The cap closes one end of an air cylinder, guides the piston rod and stops the piston. Depths count from the end of the cylinder block. The block's bore is 24 mm to a depth of 5.1 mm, then 22.6 mm to 22 mm, then 22 mm. A retaining ring's inner side lies at 3.1 mm, and the piston must stop against a face at 23 mm. Air enters through a 2.5 mm hole in the bore's wall at 18.5 mm and must reach the piston.

The 10 mm rod needs a bush 12 x 10 mm long, a lip seal 14 x 3 mm and a wiper 14 x 3 mm. It loads the bush sideways with about 190 N. Pressure is 8 bar inside, with coolant outside. 2,000 caps are needed a year.

Between ring and stop face there are 19.9 mm, and the cap fills them. It is turned from 6061-T6 and hard anodised. Its pilot is cut to 22.545 mm, so that it has 0.03 mm play once coated. The bush's seat is cut to 12.025 mm, and the coat closes it to 12 mm. Cut to 12 mm, it would close to 11.975 mm, and the bush could pinch the rod.

A 2 mm flange rests on the step in the bore, and the retaining ring holds it there against about 260 N of air. The inner 8 mm is a neck only 17 mm across, so air from the side hole flows round it to the piston.

The order along the rod is seal, bush, wiper. With the bush outside the seal it sits further from its partner at the other end, and the rod is guided over a longer span. An O-ring in the pilot seals the bore, and a 20 degree taper leads the pilot in.

CAD program (OpenSCAD, mm):

```openscad
// Cylinder cap. Its origin is the middle of its inner face, on which the piston stops, 23 mm deep in the block; +Z points out of the block.

$fn = 96;
eps = 0.01;

LEAD = 0.3;  // lead-in of small seats
SEAL_LEAD = 1.5;  // lead-in of the rods' ends and the caps' pilots
SEAL_ANGLE = 20;
SEAL_RISE = SEAL_LEAD * tan(SEAL_ANGLE);
PLAY = 0.03;  // comes off each made shaft that runs or slips in an H7 bore
COAT = 0.025;  // hard anodising, which closes a bore and swells a shaft by its thickness; the pilot and the bush's seat are drawn as cut, with room for it
CORD_DEPTH = 1.15;
CORD_GROOVE = 2.0;
BODY_L = 76;
END = BODY_L / 2;
CAP_BORE = 22.6;
STROKE = 14;
ROD_CLEAR = 10.5;  // wherever a rod passes without touching
BUSH_D = 12;
BUSH_L = 10;
WIPER_D = 14;  // pressed into an open seat, before the cap goes over the rod
WIPER_L = 3;
CUP_D = 14;
CUP_GROOVE = 3.5;
PISTON_L = 14;
BUMPER_T = 2;
BUMPER_SEAT = 1;
CAP_X = STROKE / 2 + PISTON_L / 2 + BUMPER_T - BUMPER_SEAT;
CAP_FLANGE_D = 23.9;
CAP_FLANGE_L = 2;
CAP_PILOT = CAP_BORE - PLAY - COAT;
CAP_NECK_D = 17;  // air reaches the piston round the neck
CAP_NECK_L = 8;
CAP_RING_AT = 12;
CAP_CUP_AT = 1.7;  // start of the rod seal's groove; the bush lies outside the seal, for a long guide
CAP_SEAT = 24;
CAP_SLOT = 1.3;
CAP_EDGE = 1.8;
CAP_SUNK = CAP_EDGE + CAP_SLOT;
CAP_L = END - CAP_X - CAP_SUNK;

// A flat-bottomed bore with a lead-in.
module seat(d, depth, lead = LEAD) {
    rotate_extrude()
        polygon([[0, -depth], [d / 2, -depth], [d / 2, -lead],
                 [d / 2 + lead, 0], [d / 2 + lead, eps], [0, eps]]);
}

// The seats of a wiper and of the bush behind it.
module rod_exit() {
    seat(WIPER_D, WIPER_L);
    translate([0, 0, -WIPER_L])
        seat(BUSH_D + COAT, BUSH_L);
}

// A ring or groove about Z.
module ring(inner, outer, middle, width) {
    rotate_extrude()
        translate([(inner + outer) / 4, middle])
            square([(outer - inner) / 2, width], center = true);
}

module cap() {
    r = CAP_PILOT / 2;
    neck = CAP_NECK_D / 2;
    flange = CAP_FLANGE_D / 2;

    difference() {
        rotate_extrude()
            polygon([[0, 0], [neck - LEAD, 0], [neck, LEAD], [neck, CAP_NECK_L],
                     [r - SEAL_RISE, CAP_NECK_L], [r, CAP_NECK_L + SEAL_LEAD],
                     [r, CAP_L - CAP_FLANGE_L], [flange, CAP_L - CAP_FLANGE_L],
                     [flange, CAP_L], [0, CAP_L]]);
        translate([0, 0, -eps])
            cylinder(h = CAP_L + 2 * eps, d = ROD_CLEAR);
        translate([0, 0, CAP_L])
            rod_exit();
        ring(0, CUP_D, CAP_CUP_AT + CUP_GROOVE / 2, CUP_GROOVE);
        ring(CAP_BORE - 2 * CORD_DEPTH, CAP_SEAT, CAP_RING_AT, CORD_GROOVE);
    }
}

cap();
```
